Four of these sit on the curved front of an electric bass, for volume, blend, bass and treble: 24,000 a year. Players turn them by feel, with damp fingers, often without looking.

Each goes on a potentiometer. Measured from the potentiometer's mounting face, the 6 mm shaft ends at 20 mm. Its upper 10 mm has a flat, 1.5 mm from the axis. The fixing nut, 10 mm across flats, ends at 6.5 mm and the threaded bush at 7 mm.

The nut sits in a 16 mm round recess in the wood, which should not show. To clear the curved wood, the knob's foot stands 8, 9 or 10 mm above the mounting face, depending on its place. The same part must work at all three heights.

Neighbouring shafts are 42 mm apart. The knob must come off for service and must not slip on its shaft.

The 16 mm recess sets the width: 20 mm covers it all round and leaves 22 mm for fingers between neighbours. The knob is 18 mm high with a shallow dome, turned from brass bar and plated. Brass also holds a thread well.

Three mounting heights decide the inside. The shaft reaches 10 to 12 mm above the knob's foot, so the 6.1 mm bore is 13 mm deep and never bottoms. A recess 13 mm wide and 2.5 mm deep opens the underside.

An M4 set screw holds the knob, 7 mm above its foot. That is 15 to 17 mm above the mounting face, so the whole screw tip meets the flat at every height. Pressing on a flat, it can't slip round, and a hex key frees it. An 8 mm screw reaches from the flat to 0.5 mm below the knob's side, so no finger catches on it.

The model, in FreeCAD:

```python
"""Knob. Z runs up from its foot, which stands 8, 9 or 10 mm above the potentiometer's mounting face."""

import FreeCAD as App
import Part
from FreeCAD import Vector

KNOB_D = 20
KNOB_H = 18
KNOB_DOME = 4
KNOB_BORE_DEPTH, KNOB_RECESS, KNOB_RECESS_DEPTH, KNOB_SCREW_Z = 13, 13, 2.5, 7
POT_SHAFT = 6

# The dome is a spherical cap, level at the top
dome_r = KNOB_D / 2 - 1
sphere_r = (dome_r**2 + KNOB_DOME**2) / (2 * KNOB_DOME)
dome = Part.makeSphere(sphere_r, Vector(0, 0, KNOB_H - sphere_r)).common(
    Part.makeCylinder(KNOB_D / 2, 2 * KNOB_DOME, Vector(0, 0, KNOB_H - KNOB_DOME))
)

knob = Part.makeCylinder(KNOB_D / 2, KNOB_H - KNOB_DOME).fuse(dome)
recess = Part.makeCylinder(KNOB_RECESS / 2, KNOB_RECESS_DEPTH)
bore = Part.makeCylinder((POT_SHAFT + 0.1) / 2, KNOB_BORE_DEPTH)
screw_hole = Part.makeCylinder(4 / 2, KNOB_D, Vector(0, 0, KNOB_SCREW_Z), Vector(0, -1, 0))
knob = knob.cut(recess).cut(bore).cut(screw_hole)

result = knob
Part.show(result)
```
